This leg slides on a column, stands on the floor to give a lifting head its height reference, and is lifted with the head for the last 335 mm. Take heights from the floor, and x and y from the leg's centreline, with the work toward -x. It stands on a 30 mm foot plate. Roller brackets sit on both flanks, at y = ±125, centred at heights 2,080 and 3,470, each on four M12 bolts at x = ±65 and 135 mm above and below. An encoder goes on top. Two switches face the work at height 220, at y = 20 and 75; each sits on a plate with M6 screws 32 mm above and below, and its 12 mm plug must pass inside. The trolley above begins at 4,800. At worst the leg carries 33 kN. Twelve are needed a year.

The leg is a post with brackets on two opposite sides, so a rectangular tube suits it: flat flanks for the brackets, and a hollow for the switch leads. It is sawn from 200 x 250 mm S355 section, 3,600 mm long. On its foot it reaches 3,630 mm, 25 mm above the highest bracket bolts; raised, its end is at 3,965 mm, far below the trolley.

Strength does not set the wall, since 33 kN on about 10,000 mm² is 3 N/mm². The thread does: 12 mm of wall gives an M12 bolt one diameter of thread, so all sixteen bracket bolts screw straight into the tube, with no nuts inside.

On the work side, each switch has a 32 mm hole, so that the plug comes out with the switch, and two M6 threads for its plate. The holes are 55 mm apart. A 10 mm vent hole is drilled in one flank.

The part in CadQuery (millimetres):

```python
"""Left leg. z = 0 is the tube's lower end, on top of the foot plate and 30 mm above the floor."""

import cadquery as cq

BOTH = (1, -1)
VENT_D = 10
LEG_W, LEG_H, LEG_WALL = 200, 250, 12
LEG_VENT = (-70, 2825)
LEG_L = 3600
FOOT_T = 30
BRACKET_Z = (2080, 3470)
BRACKET_BOLTS = [(65 * a, 135 * b) for a in BOTH for b in BOTH]
LEG_SENSORS = [(-75, 220), (-20, 220), (75, 3320), (75, 3490)]  # y, z
CAKE_SENSOR = (0, 1640)
SWITCH_PLATE_BOLTS = [(0, 32), (0, -32)]
LEAD_HOLE = 32


def shifted(points, by):
    return [(x + by[0], y + by[1]) for x, y in points]


def hollow_bar(w, h, wall, length, plane):
    """Rectangular hollow section to EN 10219, centred on the plane."""
    outer = cq.Sketch().rect(w, h).vertices().fillet(2 * wall)
    inner = cq.Sketch().rect(w - 2 * wall, h - 2 * wall).vertices().fillet(wall)
    bar = cq.Workplane(plane).placeSketch(outer).extrude(length / 2, both=True)
    return bar.cut(cq.Workplane(plane).placeSketch(inner).extrude(length / 2, both=True))


def leg_sensors(end):
    return [*LEG_SENSORS, CAKE_SENSOR] if end > 0 else LEG_SENSORS[:2]


rear = -1

front_face = cq.Workplane("XZ", origin=(0, -LEG_H / 2, 0))
sensor_wall = cq.Workplane("YZ", origin=(-LEG_W / 2 + LEG_WALL, 0, 0))  # inner face, drilled outwards

sensors = [(rear * y, z - FOOT_T) for y, z in leg_sensors(rear)]

result = (
    hollow_bar(LEG_W, LEG_H, LEG_WALL, LEG_L, cq.Plane.XY(origin=(0, 0, LEG_L / 2)))
    .copyWorkplane(front_face)
    .pushPoints([p for level in BRACKET_Z for p in shifted(BRACKET_BOLTS, (0, level - FOOT_T))])
    .hole(12)
    .copyWorkplane(sensor_wall)
    .pushPoints(sensors)
    .hole(LEAD_HOLE, LEG_WALL)
    .copyWorkplane(sensor_wall)
    .pushPoints([p for sensor in sensors for p in shifted(SWITCH_PLATE_BOLTS, sensor)])
    .hole(6, LEG_WALL)
    .copyWorkplane(front_face)
    .pushPoints([(LEG_VENT[0], LEG_VENT[1] - FOOT_T)])
    .hole(VENT_D, LEG_WALL)
)
```
